A cylindrical flow cell, 110 mm in diameter, lies in a sloping stainless trough on a boat's deck and must not slide out at the low end. The trough is 2 mm thick, of stainless 316, and runs 12 mm past the cell's flat end; its inner faces rise at 35° to each side, touch the cylinder and meet in a 20 mm radius. Measured from the cylinder's axis, a hose boss 16 mm in diameter sticks out of the cell's flat end and must stay free, with room for its hose. In waves the cell presses along the trough with about 25 N. One is needed per boat, 100 a year, in spray and salt water.

A plate across the trough stops the cell. It is laser cut from 3 mm stainless 316, so it can be welded to the trough without a change of metal.

Its lower edge copies the trough's inner faces: two flanks at 35° and a 20 mm radius at the bottom. The plate therefore finds its own height and middle for welding and has a close joint along both flanks. Along the trough it must be set, square and 9 mm from the low end.

A drain notch, 10 mm wide and 7 mm high, is cut in the middle of the lower edge. Without it the plate dams the trough: salt water stands up to 24 mm deep against it, under the cell, before it runs off past the plate's sides. The notch ends 0.7 mm below the cell and leaves both flanks whole.

It is 80 mm wide, and its top edge lies 22 mm below the cell's axis. The hose boss reaches only 8 mm down, so 14 mm stay free for hose and fingers. The cell's end still bears on the plate over about 30 mm of height in the middle.

If the whole 25 N acted at the top edge, 17 mm above the weld's upper end, the stress would be 25 x 17/120 = 3.5 MPa. Strength isn't the limit. The top corners are rounded to 10 mm, since hands come near them.

The part in FreeCAD (millimetres):

```python
"""End stop. It stands in the trough, and the flow cell rests against it."""

import math
import FreeCAD as App
import Part
from FreeCAD import Vector

SONDE_R = 55
TROUGH_V = 35
TROUGH_HALF = 49
TROUGH_R = 20
END_STOP_T, END_STOP_HALF, END_STOP_TOP = 3, 40, -22  # the last is the top edge's height from the cell's axis, below the hose boss
DRAIN_W, DRAIN_H = 10, 7  # the notch in the lower edge, below the flow cell


def tan(degrees):
    return math.tan(math.radians(degrees))


def cos(degrees):
    return math.cos(math.radians(degrees))


def vee(grow):
    """The corners of the trough's section, grow outside the flow cell, whose radius is SONDE_R."""
    bottom = -(SONDE_R + grow) / cos(TROUGH_V)
    reach = TROUGH_HALF + grow * cos(90 - TROUGH_V)
    return [(-reach, bottom + reach * tan(TROUGH_V)), (0, bottom), (reach, bottom + reach * tan(TROUGH_V))]


bottom = vee(0)[1][1]
shoulder = bottom + END_STOP_HALF * tan(TROUGH_V)
bend = bottom + TROUGH_R / cos(TROUGH_V) - TROUGH_R  # the lowest point of the rounded edge

outline = Part.makePolygon([
    Vector(0, bottom, 0),
    Vector(END_STOP_HALF, shoulder, 0),
    Vector(END_STOP_HALF, END_STOP_TOP, 0),
    Vector(-END_STOP_HALF, END_STOP_TOP, 0),
    Vector(-END_STOP_HALF, shoulder, 0),
    Vector(0, bottom, 0),
])
stop = Part.Face(outline).extrude(Vector(0, 0, END_STOP_T))

lowest = [e for e in stop.Edges if e.CenterOfMass.y < bottom + 0.01]
stop = stop.makeFillet(TROUGH_R, lowest)
top_corners = [e for e in stop.Edges
               if abs(e.CenterOfMass.x) > END_STOP_HALF - 0.01 and e.CenterOfMass.y > END_STOP_TOP - 0.01]
stop = stop.makeFillet(10, top_corners)

# salt water drains here
drain = Part.makeBox(DRAIN_W, 2 * DRAIN_H, END_STOP_T, Vector(-DRAIN_W / 2, bend - DRAIN_H, 0))
stop = stop.cut(drain)

result = stop
Part.show(result)
```
